Front housing for a mains-connected controller in a splashed cabinet door (IP54). Positions x/y from the middle of the door's 218 x 159 mm cut-out, front view.

- Board 211 x 152, front level with the door's outer face; 2.9 mm screws at 92/48, 28/44, -12/55, -98/10, 72/-10, 74/-54, 17/-50, -50/-46.
- Keys, 15 mm round: 62/24.5, 62/44.5, 62/4.5, 42/24.5, 82/24.5, 42/4.5, 90/-23.5, 90/-43.5, -69.5/-33.5, -29.5/-33.5. Keys 15 x 14: 3/-32.5, 31.5/-32.5. Their 2.7 mm rims are clamped on the board.
- Light pipes, 3 mm, flanges 5 x 1: -97/35, -97/28.5, -69.5/-21, -49.5/-21, -29.5/-21, 54.5/-21, 54.5/-33, 54.5/-45.
- Display 83 x 53, view 75 x 45, at -27.5/21.5; pane 80.4 x 50.4 x 1.
- Front film, 0.25 thick, seals pane and pipes.
- Sponge frame 246 x 176 outside, 4.5 wide, 3 thick, closes to 2.
- Clamps behind the door: 3.5 mm screws at ±114/±43. There the cut-out has round-ended notches for the bosses, 8.5 wide and reaching x = ±118.25.
- Rear cover: 8 mm side barbs at y = ±32, catching 4.4 mm behind the door's outer face; it seats on the case's end, 10 mm behind that face.

3,000 yearly.

So many seats and guides in one piece call for injection moulding. PC-ABS V0 is tough and resists burning beside mains parts.

The rim is 246 x 176 mm, like the sponge it presses. Ribs beside the clamp bosses reach the door's face while the rim is still 2 mm off it, so they set the squeeze, however hard the clamps pull. The case behind, 217 x 158, passes the cut-out with 0.5 mm a side. Windows in its side walls catch the cover's barbs.

The face is 2.5 mm thick. Pane and light pipes lie in rebates 1 mm deep, flush under the film, and a rim 0.5 mm high guards the film's edge. Collars guide the keys with 0.15 mm of play and end 2.2 mm above the board, which squeezes the key rims by 0.5.

Ledges and eight bosses carry the board, and a frame locates the display. Walls have draft, and the case's roots are rounded by only 0.8 mm, because a thicker root would sink the visible face.

CAD program (CadQuery, mm):

```python
"""Bezel, seen from the front; z = 0 is the door's outer face, and z runs out of it.

BOARD_SCREWS alone are seen from behind, so their x is reversed for the bosses.
"""

import math
import cadquery as cq

DRAFT, WALL, PILOT = 0.5, 2.5, 2.4
BEZEL = (246, 176)
CASE = (217, 158)
FACE = 9
CASE_D = 10
RIM_GAP = 2
RIM_SEAL_W = 4.5
WINDOW, WINDOW_AT, PANE, LAMP = (75, 45), (-27.5, 21.5), 1, 3
KEY = 15
SQUARE = (15, 14)
KEY_PITCH = 20
KEY_RIM = 2.2
ROUND_KEYS = [(62 + i * KEY_PITCH, 24.5 + j * KEY_PITCH) for i, j in ((0, 0), (0, 1), (0, -1), (-1, 0), (1, 0), (-1, -1))]
ROUND_KEYS += [(90, -23.5), (90, -43.5), (-69.5, -33.5), (-29.5, -33.5)]
SQUARE_KEYS = [(3, -32.5), (31.5, -32.5)]
LAMPS = [(-97, 35), (-97, 28.5)] + [(x, -21) for x in (-69.5, -49.5, -29.5)] + [(54.5, y) for y in (-21, -33, -45)]
CLAMP_PITCH = (228, 86)
CLAMPS = [(x * CLAMP_PITCH[0] / 2, y * CLAMP_PITCH[1] / 2) for x in (-1, 1) for y in (-1, 1)]
BOARD_T = 1.6
BOARD_SCREWS = [(-92, 48), (-28, 44), (12, 55), (98, 10), (-72, -10), (-74, -54), (-17, -50), (50, -46)]
BARBS, BARB_W, BARB_H = (-32, 32), 8, 2.8


def grown(size, by):
    return [side + 2 * by for side in size]


def level(z):
    """A horizontal workplane at height z."""
    return cq.Workplane("XY", origin=(0, 0, z))


def rounded(plane, size, radius):
    """Draws a rectangle with rounded corners at each point of the workplane."""
    return plane.rect(*grown(size, -radius)).offset2D(radius)


def pilots(places, z, depth):
    """Cored holes for 2.9 mm thread-forming screws."""
    core = cq.Solid.makeCone(PILOT / 2 + depth / 200, PILOT / 2 - depth / 200, depth)
    return level(z).pushPoints(places).eachpoint(lambda at: core.moved(at))


def key_outline(plane, square, by=0):
    if square:
        return rounded(plane, grown(SQUARE, by), max(1.5 + by, 1))
    return plane.circle(KEY / 2 + by)


inside = FACE - WALL
bosses = [(-x, y) for x, y in BOARD_SCREWS]

bezel = (
    rounded(level(RIM_GAP), BEZEL, 3)
    .extrude(FACE + 0.5 - RIM_GAP, taper=1)
    .faces(">Z")
    .edges()
    .fillet(1)
)
# the overlay lies inside a raised rim
bezel = bezel.cut(rounded(level(FACE), grown(BEZEL, -WALL), 1).extrude(1))
bezel = bezel.cut(rounded(level(0), grown(BEZEL, -WALL), 1.5).extrude(inside, taper=1))

# the case passes through the door
bezel = bezel.union(level(inside).rect(*CASE).extrude(-inside - CASE_D, taper=DRAFT))
bezel = bezel.cut(rounded(level(-CASE_D), grown(CASE, -2.2), 1.5).extrude(inside + CASE_D, taper=DRAFT))

# fillets where the walls rise from the face
bezel = bezel.edges(
    cq.selectors.BoxSelector((-200, -200, inside - 0.01), (200, 200, inside + 0.01))
).fillet(0.8)  # a larger radius would sink the face

# clamp bosses, tied to the case
tie = (CLAMP_PITCH[0] - grown(CASE, -1)[0]) / 2
bezel = bezel.union(level(inside).pushPoints(CLAMPS).circle(3.7).extrude(-inside - CASE_D, taper=DRAFT))
bezel = bezel.union(
    level(inside)
    .rarray(CLAMP_PITCH[0] - tie, CLAMP_PITCH[1], 2, 2)
    .rect(tie, 1.6)
    .extrude(-inside - CASE_D, taper=DRAFT)
)
bezel = bezel.cut(level(-CASE_D).pushPoints(CLAMPS).circle(2.9 / 2).extrude(inside + CASE_D, taper=DRAFT))

# bosses and ledges for the board
bezel = bezel.union(
    level(inside)
    .pushPoints(bosses)
    .circle(3.1)
    .rarray(38, CASE[1] - 7, 6, 2)
    .rect(1.5, 5)
    # these bear on the door and set the gasket's squeeze
    .pushPoints([(x, y + dy) for x, y in CLAMPS for dy in (-6, 6)])
    .rect(1.6, 6)
    # these centre the gasket under the rim
    .rarray(38, BEZEL[1] - 2 * RIM_SEAL_W - 5.2, 6, 2)
    .rect(1.5, 5)
    .rarray(BEZEL[0] - 2 * RIM_SEAL_W - 11.2, 74, 2, 3)
    .rect(11, 1.5)
    .extrude(-inside, taper=DRAFT)
)

# a frame round the display
splay = 4 * math.tan(math.radians(DRAFT))
frame = level(inside).center(*WINDOW_AT).rect(*grown(WINDOW, 5.6)).extrude(-4, taper=DRAFT)
frame = frame.cut(
    level(inside - 4).center(*WINDOW_AT).rect(*grown(WINDOW, 4.2 + splay)).extrude(4, taper=DRAFT)
)
bezel = bezel.union(frame)

bezel = bezel.cut(pilots(bosses, 0, FACE - 2))

# key guides
for square, places in enumerate((ROUND_KEYS, SQUARE_KEYS)):
    guides = key_outline(level(inside).pushPoints(places), square, 1.7).extrude(KEY_RIM - inside, taper=DRAFT)
    holes = key_outline(level(0).pushPoints(places), square, 0.15).extrude(FACE + 1, taper=DRAFT)
    bezel = bezel.union(guides).cut(holes)

bezel = bezel.cut(
    rounded(level(inside).pushPoints([WINDOW_AT]), WINDOW, 1)
    .pushPoints(LAMPS)
    .circle(LAMP / 2 + 0.1)
    .extrude(WALL)
)
# the overlay seals the pane and the light pipes into these rebates
bezel = bezel.cut(
    rounded(level(FACE).pushPoints([WINDOW_AT]), grown(WINDOW, 3), 2)
    .pushPoints(LAMPS)
    .circle(LAMP / 2 + 1.15)
    .extrude(-PANE)
)

# where the barbs of the rear cover catch
bezel = bezel.cut(
    level(0.2 - BOARD_T)
    .pushPoints([(side * CASE[0] / 2, y) for side in (-1, 1) for y in BARBS])
    .rect(6, BARB_W + 0.4)
    .extrude(-(BARB_H + 0.35))
)

result = bezel
```
